Under the cap nut of a hollow-wall anchor, something must spread a 200 N pull over a fixture whose hole may be anywhere from 6 to 10 mm. The cap has a 5.2 mm neck, 4 mm long, that must pass through into the fixture. Above the neck a cone widens to 8.3 mm over 0.8 mm of height and has to seat and centre here. The neck may stand hard against one side of the fixture's hole. Cap and this piece together may project 6 mm from the fixture, and the cap is 8.5 mm long overall. It stays in view in dry rooms, and 1,000,000 are made a year.

A flat disc does this, pierced and blanked from DC01 strip in one stroke, then tumbled and zinc plated.

The 6 mm hole lets the 5.2 mm neck through with 0.4 mm to spare all round and catches the cone 0.2 mm above its foot. The cap then stands 4.3 mm above the disc, 5.1 mm above the fixture.

The outside diameter follows from the worst fixture. In a 10 mm hole the neck can sit 2.4 mm off centre, and the disc another 0.4 mm before the cone centres it. At 21 mm across it still overlaps the edge by 2.7 mm.

Over a centred 10 mm hole, 200 N bends the disc across its diameter with about 127 N mm. At 0.8 mm thick the section modulus is 1.6 mm³, so the stress averages about 80 MPa, well below yield.

CAD program (FreeCAD, mm):

```python
"""Washer."""

import FreeCAD as App
import Part
from FreeCAD import Vector

WASHER_D, WASHER_HOLE, WASHER_SHEET = 21, 6, 0.8  # it bears on the fixture, and its hole takes the cap's neck

disc = Part.makeCylinder(WASHER_D / 2, WASHER_SHEET)
hole = Part.makeCylinder(WASHER_HOLE / 2, WASHER_SHEET + 2, Vector(0, 0, -1))

result = disc.cut(hole)
Part.show(result)
```
